- Job: the hinge pin between a leg of a motion platform and the shaft that carries the moving plate.
- Datum: the middle of the joint, on the pin's axis.
- Fork: 36 mm wide outside, with a 22 mm gap; both cheeks have 12 mm bores.
- Shaft: a 21.8 mm wide tongue in the gap, with a dry PTFE-lined bush, 12 mm bore and 20 mm long, centred on the datum. It rocks on the pin from −45° to 90°.
- The pin must stay still in the fork, and the cheeks must not be squeezed onto the tongue.
- Load: 3,900 N across the pin at peak, either way; about 225 N in normal use.
- It has to come out again when a leg is changed.
- Dry room, no lubrication. 300 a year.

The peak load sets the steel. Each cheek takes 1,950 N, 9.5 mm from where half the bush's load acts, so the 12 mm section bends to 1,950 × 9.5 / 170 = 109 MPa. 42CrMo4 carries that easily, and can be hardened and ground for the dry bush.

The pin is turned from bar. Under its 20 mm head, a 6 mm long land of 12.02 mm presses into the first cheek and keeps the pin from turning. The rest is ground to 11.97 mm, to run in the bush and pass the second cheek.

The pin's shoulder stands 0.1 mm outside the fork. An M10 × 1 locknut tightens on that shoulder, so it can't pinch the cheeks. A 2 mm relief lets the thread finish cleanly. A 5 mm hexagon socket in the head holds the pin while the nut is turned; its pilot hole is 1 mm deeper, for the broach's chips.

The model, in CadQuery:

```python
"""Fork pin."""

import math

import cadquery as cq

FORK_W = 36
PIN_D = 12
PIN_HEAD_D, PIN_HEAD_H, PIN_THREAD, PIN_END = 20, 2, 10, 27.5
PIN_SHOULDER = FORK_W / 2 + 0.1  # the nut tightens on the pin, and doesn't pinch the fork
SOCKET_AF, SOCKET_DEPTH = 5, 4  # for a 5 mm hexagon key
RUNNING = 0.03


def turned(*profile):
    """Revolves a profile of (diameter, z) about z."""
    points = [(d / 2, z) for d, z in profile]
    return cq.Workplane("XZ").polyline(points).close().revolve(360, (0, 0), (0, 1))


def key_socket(z):
    """A broached hexagon, sunk upward from z, in a pilot hole that leaves room for the chips."""
    plane = cq.Workplane("XY", origin=(0, 0, z))
    hexagon = plane.polygon(6, SOCKET_AF / math.cos(math.pi / 6)).extrude(SOCKET_DEPTH)
    pilot = plane.circle((SOCKET_AF + 0.1) / 2).extrude(SOCKET_DEPTH + 1)
    return hexagon.union(pilot)


def threaded_end(d, pitch, z0, z1):
    """A relief groove at z0, then the thread, then a chamfer at z1."""
    root = d - 1.5 * pitch
    return [(root, z0), (root, z0 + 2), (d, z0 + 2), (d, z1 - 0.75 * pitch), (root, z1)]


def fork_pin_profile():
    d, head = PIN_D - RUNNING, -FORK_W / 2
    return [
        (PIN_HEAD_D - 1, head - PIN_HEAD_H),
        (PIN_HEAD_D, head - PIN_HEAD_H + 0.5),
        (PIN_HEAD_D, head),
        (PIN_D + 0.02, head),
        (PIN_D + 0.02, head + 6),
        (d, head + 6.5),
        (d, PIN_SHOULDER - 0.2),
        (d - 0.4, PIN_SHOULDER),
        *threaded_end(PIN_THREAD, 1, PIN_SHOULDER, PIN_END),
    ]


result = turned(
    (0, -FORK_W / 2 - PIN_HEAD_H), *fork_pin_profile(), (0, PIN_END)
).cut(key_socket(-FORK_W / 2 - PIN_HEAD_H))
```
